The satellite receiver stands clear of the power leads on a mast, a solid 5 mm aluminium rod. We need the piece that fixes this rod upright on the hub's upper plate.

The plate is 1.5 mm thick and has one 4.5 mm hole at the place; a screw can reach it from below only before the hub is closed. The lower end of the rod must be 15 mm above the plate's top face. The receiver's middle is 173 mm above that face. The worst it sees is a knock of 10 N at the receiver while the aircraft is loaded into a van. Rain and crop chemicals run down the rod. The rod is fitted after the hub is closed and is not taken out again. One per aircraft, 120 a year.

A 10 N knock at 173 mm tips the foot with 1.7 N m. One M4 screw from below has to resist that, so the foot spreads to 20 mm. Over the 10 mm from screw to rim the pull is 170 N, which a tightened M4 holds easily.

The piece is round throughout and is turned from 6061-T6 bar. Above a 3 mm flange a 3 mm cone leads into a 10 mm stem, 27 mm high in all. The rod goes 12 mm deep into a 5.1 mm hole, which leaves room for epoxy and sets its end at 15 mm. At the bottom of that hole the stem sees 10 N x 158 mm over 92 mm³, or 17 MPa.

The M4 thread is blind, 8 mm deep. Almost 5 mm of solid metal separates it from the rod's hole, so water cannot run through into the hub. It is anodised with the thread masked.

The part in build123d (millimetres):

```python
"""Mast foot."""

from build123d import *

PITCH = {3: 0.5, 4: 0.7, 5: 0.8, 9.73: 0.907, 10: 1.5, 28: 3, 38: 4}
MAST_D = 5
MAST_SOCKET = 12
FOOT_D, FOOT_T, FOOT_STEM_D, FOOT_H, FOOT_THREAD = 20, 3, 10, 27, 8
UP = (Align.CENTER, Align.CENTER, Align.MIN)


def section(points):
    """Half of a round piece's section, as (radius, height), ready to revolve about z."""
    with BuildSketch(Plane.XZ) as half:
        Polygon(*points, align=None)
    return half.sketch


def rod(d, start, end, mode=Mode.ADD):
    way = Vector(end) - Vector(start)
    with Locations(Plane(origin=start, z_dir=way)):
        Cylinder(d / 2, way.length, align=UP, mode=mode)


def bore(d, start, end):
    rod(d, start, end, Mode.SUBTRACT)


def tapped(d, at, way, deep):
    """A blind thread, with the tap drill three pitches deeper."""
    at, way = Vector(at), Vector(way)
    bore(d, at, at + way * deep)
    bore(d - PITCH[d], at, at + way * (deep + 3 * PITCH[d]))


FOOT_SKIN = [(FOOT_STEM_D / 2 - 1, FOOT_H), (FOOT_STEM_D / 2, FOOT_H - 1), (FOOT_STEM_D / 2, FOOT_T + 3), (FOOT_STEM_D / 2 + 3, FOOT_T), (FOOT_D / 2, FOOT_T), (FOOT_D / 2, 0)]
MAST_HOLE = MAST_D + 0.1

with BuildPart() as foot:
    revolve(section([(0, 0), *FOOT_SKIN[::-1], (0, FOOT_H)]), Axis.Z)
    bore(MAST_HOLE, (0, 0, FOOT_H), (0, 0, FOOT_H - MAST_SOCKET))
    tapped(4, (0, 0, 0), (0, 0, 1), FOOT_THREAD)

result = foot.part
```
